- Slides under a plate and keeps a sealing band tight; it carries the band's idler wheel on a bendable leaf.
- Datum: wheel axis with a band of nominal length on, plate underside z = 0, +x the way the spring pushes.
- Plate: 8 mm thick, milled to 7.5 where the keeper slides; slot 14 wide from x = -25 to 19. Travel -6 to +8.
- Keeper above the plate: 3 mm thick, M6 screw at x = -6, bearing forward to x = 22.
- Spring: 9 mm diameter, 36 N, at z = -11, from x = -49 to -8.
- Band pull: 36 N at z = -37.
- Leaf: top at z = -19, 28 wide. M4 clamp holes at x = -30, y = ±9; stud screw head at x = 0, 11.4 mm wide and 3.3 high; M4 tracking screw at x = 40, with a 9 mm spring 12 long round it.
- 1,200 a year.

The band pulls 26 mm below the spring, so 36 N tries to tip the seat with about 0.94 N m. The tail, 35 mm behind the axis, bears up on the plate, and the keeper bears down 22 mm ahead of it. Over that 57 mm the reaction is only 16 N, and the seat slides without cocking.

It is milled from an S235 block and zinc-plated. A tongue 13.9 mm wide and 7.6 high runs in the slot and holds the keeper 0.1 mm off the plate. The spring sits in a 10 mm pocket, 27 deep.

The leaf touches only a pad at the tail, 1 mm proud, so the rest of it can bend. A 12 mm recess clears the stud's screw head. The nose runs on to x = 48 for the tracking screw: a pocket 11 mm deep seats its spring, and 7 mm of M4 thread remains above.

The model, in build123d:

```python
"""Idler seat. The tracking leaf is screwed to a pad under its tail."""

from build123d import *

SIDES = (-1, 1)
PLAY = 0.1  # the tongue's clearance in its slot, and the keeper's over the plate
PITCH = {2.5: 0.45, 3: 0.5, 4: 0.7, 5: 0.8, 6: 1, 8: 1.25}  # ISO 261 coarse threads
PLATE_TOP = 1045
PLATE_T = 8
PLATE_Z = PLATE_TOP - PLATE_T
SLIDEWAY_T = 7.5
LEAF_PAD = (10, 1)
LEAF_SCREWS = 18
HEAD_POCKET = (12, 3.5)
TRACK_X, TRACK_POCKET = 40, 11  # the tracking screw stands outside the wheel's rim; a turn each way tilts the idler 0.6 degrees
SLIDER_W, SLIDER_H, TONGUE_L, TONGUE_W = 28, 18, 30, 14
IDLER_SEAT_TAPS = 9
SLIDER_ENDS, IDLER_SEAT_ENDS = (25, 11), (35, 48)  # the tongue ends 11 ahead of the axle; the seat's tail and nose are 35 and 48 from it: tail and keeper keep it from cocking
TONGUE_OFF, KEEPER_BACK = SLIDER_ENDS[1] - TONGUE_L / 2, -6  # an idler's keeper is screwed on behind the axle
LEAF_HOLES = [(LEAF_PAD[0] / 2 - IDLER_SEAT_ENDS[0], s * LEAF_SCREWS / 2) for s in SIDES]
SPRING_Z = 1026
SPRING_POCKET = 10
SPRING_SEAT = 8
UP = (0, 0, 0)
DOWN = (180, 0, 0)
LEFT = (0, -90, 0)
HANG = (Align.CENTER, Align.CENTER, Align.MAX)


def drill(way, places, d, depth):
    """Holes into a face that looks that way."""
    with Locations(*[Location(p, way) for p in places]):
        Cylinder(d / 2, depth, align=HANG, mode=Mode.SUBTRACT)


def tap(way, places, m, depth):
    """Blind threads, with the core hole three pitches deeper."""
    drill(way, places, m, depth)
    drill(way, places, round(m - PITCH[m], 1), depth + 3 * PITCH[m])


def sliding_seat(tail, nose):
    """Slides along x under the plate, which is z = 0, with its tongue in the plate's slot; its spring pushes toward +x."""
    with BuildPart() as seat:
        with Locations((-tail, 0, 0)):
            Box(tail + nose, SLIDER_W, SLIDER_H, align=(Align.MIN, Align.CENTER, Align.MAX))
        with BuildSketch():
            with Locations((TONGUE_OFF, 0)):
                SlotOverall(TONGUE_L - PLAY, TONGUE_W - PLAY)
        extrude(amount=SLIDEWAY_T + PLAY)
        drill(LEFT, [(-tail, 0, SPRING_Z - PLATE_Z)], SPRING_POCKET, tail - SPRING_SEAT)
    return seat.part


pad, rise = LEAF_PAD
with BuildPart() as seat:
    add(sliding_seat(*IDLER_SEAT_ENDS))
    with Locations((-IDLER_SEAT_ENDS[0], 0, -SLIDER_H)):
        Box(pad, SLIDER_W, rise, align=(Align.MIN, Align.CENTER, Align.MAX))
    tap(UP, [(KEEPER_BACK, 0, SLIDEWAY_T + PLAY)], 6, IDLER_SEAT_TAPS)
    tap(DOWN, [(x, y, -SLIDER_H - rise) for x, y in LEAF_HOLES], 4, IDLER_SEAT_TAPS)
    drill(DOWN, [(0, 0, -SLIDER_H)], *HEAD_POCKET)
    drill(DOWN, [(TRACK_X, 0, -SLIDER_H)], SPRING_POCKET, TRACK_POCKET)
    drill(UP, [(TRACK_X, 0, 0)], 4, SLIDER_H)

result = seat.part
```
